- A cable chain, 45 wide and 20 high, feeds a gantry that travels 5 m. This part guides it beside an overhead steel track.
- The chain's upper run glides on its lower run and, beyond the chain's fixed end, on a glide bar, so all must be kept in line sideways. The bar is an aluminium channel, 45 wide and 20 high, welded into this part back up, from the middle thread to the right-hand end, seen facing the track.
- It hangs on the track's vertical side face: nine M5 threads, 620 apart. Datum: the middle thread.
- The chain's fixed end is screwed down 32 to the left of the datum, seen facing the track, by two M4 screws 20 apart across the chain.
- Screw heads with washers stand 6.2 proud inside.
- Length to cover: 5 m. Track and threads may be out by 1 mm over that length, and the hall's temperature changes.
- Load: chain and cables only.
- Two a year.

A trough with two walls does the guiding, so I saw 5100 mm from an extruded aluminium channel, 60 wide, 70 high and 2 thick. The inside is 56 wide. The 45 mm chain sits off-centre, 33 from the track, which leaves 2.3 mm between it and the screw heads and 2.5 mm to the outer wall.

The two stacked runs reach 42 mm above the trough's underside, so the 70 mm walls still guide the upper one. The fixing screws sit 45 up.

Their holes are 7.5 mm for M5, 1.25 mm of play each way. That covers the scatter of the threads and the aluminium's extra growth, about 0.6 mm at each end for 20 K. Opposite each one, a 16 mm hole in the outer wall lets screw and key through. Two 4.5 mm holes in the floor take the chain's end.

The part in build123d (millimetres):

```python
"""Runway tray. Along x, against the track at y = 0; z = 0 is its underside, 45 below the middle thread, which is at x = 0. Seen facing the track, +x points left."""

from build123d import *

UP = (0, 0, 1)
BACK = (0, 1, 0)
FRONT = (0, -1, 0)
CLEAR = {4: 4.5, 5: 5.5, 6: 6.6, 8: 9, 10: 11, 12: 13.5, 16: 17.5}  # ISO 273 medium
HANGING = (Align.CENTER, Align.CENTER, Align.MAX)


def row(count, pitch, middle=0):
    return [middle + (k - (count - 1) / 2) * pitch for k in range(count)]


CHAIN_BOLTS = (-10, 10)
CHAIN_END = 12.5
TIE_YS = (450, 205)
TRAY_W = 70
TRAY_T = 2
TRAY_BOLT_Z = 45
RUN_TRAY_W = 60  # a trough, in which the chain's upper run glides on the lower and, beyond that, on the glide bar
RUN_TRAY_Y = 1050
RUN_TRAY_L = 5100
RUN_TRAY_HOLES = row(9, 620)
RUN_TRAY_HOLE_D = 7.5
RUN_CHAIN_Y = RUN_TRAY_W / 2 + 3  # clear of the screws' heads
TOW_Y = -32 - TIE_YS[0]
TRAVEL_RUNS = (2025, 525)
TRAVEL_BEND_Y = TOW_Y + CHAIN_END - TRAVEL_RUNS[1]


def drill(points, out, diameter, depth):
    """Plain holes into the face that looks toward out."""
    with Locations(*[Plane(origin=p, z_dir=out) for p in points]):
        Cylinder(diameter / 2, depth, align=HANGING, mode=Mode.SUBTRACT)


def outline(points, radius=0):
    """A face through the points, with rounded corners."""
    turn = sum(a[0] * b[1] - a[1] * b[0] for a, b in zip(points, points[1:] + points[:1]))
    face = Face(Wire.make_polygon(points if turn > 0 else points[::-1]))
    return face.fillet_2d(radius, face.vertices()) if radius else face


def channel(left, right, height):
    """The section of a channel that is open upward."""
    return outline([(left, 0), (right, 0), (right, height), (right - TRAY_T, height), (right - TRAY_T, TRAY_T), (left + TRAY_T, TRAY_T), (left + TRAY_T, height), (left, height)])


with BuildPart() as trough:
    extrude(Plane.YZ * channel(0, RUN_TRAY_W, TRAY_W), RUN_TRAY_L / 2, both=True)
    drill([(x, 0, TRAY_BOLT_Z) for x in RUN_TRAY_HOLES], FRONT, RUN_TRAY_HOLE_D, TRAY_T)
    drill([(x, RUN_TRAY_W, TRAY_BOLT_Z) for x in RUN_TRAY_HOLES], BACK, 16, TRAY_T)  # for the screws and their key
    drill([(RUN_TRAY_Y - TRAVEL_BEND_Y - TRAVEL_RUNS[0] + CHAIN_END, RUN_CHAIN_Y + y, TRAY_T) for y in CHAIN_BOLTS], UP, CLEAR[4], TRAY_T)

result = trough.part
```
